- Hangs a sealed electronics box under the chassis of an airport dolly, four to a box. 200 a year.
- Datum: the axis of its upright M6 bolt, which goes up into a steel chassis tube. The tube is 40 mm wide and centred on the bolt, and its underside is the seat.
- The box's end wall, 3 mm aluminium sheet, stands upright 30 mm from the axis. The box rises past the tube's side.
- The wall must stay watertight.
- Box with contents: about 20 kg. Over kerbs count on five times its weight, so 250 N on each lug.
- A mechanic works the bolt from below.

A bolt through the wall would be one more leak, so the lug is welded on outside. That settles the material: 5052 aluminium, like the wall it joins.

The lug itself has an easy life: 250 N at 30 mm is 7.5 Nm, or 16 MPa at its root. The 3 mm wall is the weaker side. The root is therefore 80 mm wide, to spread the moment along the sheet, and the plate is 6 mm thick, so that it takes a proper fillet weld above and below.

From there it tapers to 28 mm at the tip, 14 mm beyond the bolt, which stays under the 40 mm tube. The tip's corners are cut off by 5 mm. The hole is 10 mm, which gives each bolt 2 mm of play. The usual 6.6 mm would give it only 0.3 mm, while the lugs and the tubes are both welded, 560 mm apart, and either pitch may be 2 mm off, which comes to 2 mm at each bolt. So wide a hole needs a washer 18 mm across and 3 mm thick under each bolt's head: with the bolt hard against one side, it still laps the plate by almost 2 mm at the other. The bolts' designer is asked for these washers, and for M6 x 25 bolts in place of M6 x 20, so that the washer takes no thread from the joint.

It is a flat laser-cut piece, the same at all four corners.

CAD program (CadQuery, mm):

```python
"""Box lug. From its bolt; the box's end wall lies toward -y."""

from math import hypot
import cadquery as cq

BOLT_HOLE = 10  # for M6 with a stout washer: the welded lugs and tubes may be 2 off at each bolt
MEMBER_Y = 560
PLATE_T = 6
BOX = (430, 500, 220)

wall = BOX[1] / 2 - MEMBER_Y / 2

# The corners at the bolt's end are cut off, 5 along each side
share = 5 / hypot(40 - 14, wall - 14)
half = [(40, wall), (14 + (40 - 14) * share, 14 + (wall - 14) * share), (14 - 5, 14)]

lug = (
    cq.Workplane("XY")
    .polyline(half + [(-x, y) for x, y in reversed(half)])
    .close()
    .moveTo(0, 0)
    .circle(BOLT_HOLE / 2)
    .extrude(PLATE_T / 2, both=True)
)

result = lug
```
